This piece carries a 300 mm diamond cup wheel on the nose of a vertical grinding spindle, and brings water to the inside of its rim. Taking the wheel's seat as zero, the wheel has a 230 mm bore, six M8 threads on a 264 mm circle, and a cutting rim at 148 mm radius, 32 mm below; the spindle's nose, up to 30 mm above, is 110 mm across, with a 39.96 mm spigot 4 mm high and a 10 mm water passage at up to 3 bar. It runs at 3000 rpm with up to 48 N·m and 300 N upward at the rim, in slurry; wheels are changed from the side while the mount stays on, with room for a key only above it; the yearly need is 60.

Wheel and spindle must share one axis at 3000 rpm, so I turn both fits in one disc, then harden, grind and balance it. A 229.96 mm pilot, 4 mm high, centres the wheel; a 40 mm recess takes the spigot. 420 stainless keeps these fits through many wheel changes in slurry. The rim runs at 47 m/s, and even a free ring would see only 7750 × 47² = 17 MPa.

The disc is 26 mm thick between its seats. Six M8 screws drop in from above, with their heads in 12 mm counterbores, so the wheel comes off alone. Six M10 screws from below hold the mount on a 76 mm circle.

Water fills a blind 16 mm chamber, sealed by an O-ring, and leaves by six 4 mm holes that slope outward and down at 27°. Together they have 75 mm², close to the passage's 79 mm². They run midway between the M10 screws.

CAD program (OpenSCAD, mm):

```openscad
// Wheel mount. z = 0 is the wheel's cutting face and z points up to the spindle; the wheel's seat lies at z = 32 (WHEEL_TOP).

$fn = 96;

WHEEL_D = 300;
CLEAR = [[8, 9], [10, 11]];   // clearance hole by screw size
HEAD = [[8, 13], [10, 16]];   // cap head diameter by screw size

// chamfers
LEAD_IN = 1;
EDGE = 0.5;
RIM = 6;

// O-ring 48x2, squeezed by a quarter
RING_BORE = 48;
RING_CORD = 2;

PILOT = 5;
SPIGOT_D = 40;
WHEEL_TOP = 32;
NOSE_Z = 58;
WHEEL_PILOT_R = 114.98;

WHEEL_SCREW = 8;
WHEEL_SCREW_CIRCLE = 264;
MOUNT_SCREW = 10;
MOUNT_SCREW_CIRCLE = 76;
GRIP = 14;

r = WHEEL_D / 2;
floor_z = NOSE_Z - PILOT;
eps = 0.01;

module on_circle(d, count, z, start = 0) {
    for (k = [0 : count - 1])
        rotate([0, 0, start + 360 * k / count])
            translate([d / 2, 0, z])
                children();
}

// Cap screw hole: the head bears at z = 0, the shank points along -z.
module clear(d, grip, sink) {
    translate([0, 0, -grip - eps])
        cylinder(d = lookup(d, CLEAR), h = grip + 2 * eps);
    cylinder(d = lookup(d, HEAD) + (d < 8 ? 1 : 2), h = sink + eps);
}

// Face seal groove, cut down from z = 0.
module groove(bore, cord) {
    middle = bore + cord;
    wide = 1.5 * cord;
    deep = 0.75 * cord;
    translate([0, 0, -deep])
        linear_extrude(deep + eps)
            difference() {
                circle(d = middle + wide);
                circle(d = middle - wide);
            }
}

module body() {
    rotate_extrude($fn = 360)
        polygon([
            [0, WHEEL_TOP - 4],
            [WHEEL_PILOT_R - LEAD_IN, WHEEL_TOP - 4],
            [WHEEL_PILOT_R, WHEEL_TOP - 4 + LEAD_IN],
            [WHEEL_PILOT_R, WHEEL_TOP],
            [r - EDGE, WHEEL_TOP],
            [r, WHEEL_TOP + EDGE],
            [r, NOSE_Z - RIM],
            [r - RIM, NOSE_Z],
            [SPIGOT_D / 2 + LEAD_IN, NOSE_Z],
            [SPIGOT_D / 2, NOSE_Z - LEAD_IN],
            [SPIGOT_D / 2, floor_z],
            [8, floor_z],
            [8, 38],
            [0, 38]
        ]);
}

difference() {
    body();

    // grinding water, thrown outward to the rim
    for (angle = [0 : 60 : 300])
        translate([0, 0, 46])
            rotate([0, 90 + atan(0.5), angle])
                cylinder(d = 4, h = 70);

    translate([0, 0, NOSE_Z])
        groove(RING_BORE, RING_CORD);

    on_circle(WHEEL_SCREW_CIRCLE, 6, WHEEL_TOP + GRIP)
        clear(WHEEL_SCREW, GRIP, 12);

    on_circle(MOUNT_SCREW_CIRCLE, 6, NOSE_Z - GRIP, 30)
        mirror([0, 0, 1])
            clear(MOUNT_SCREW, GRIP, 16);
}
```
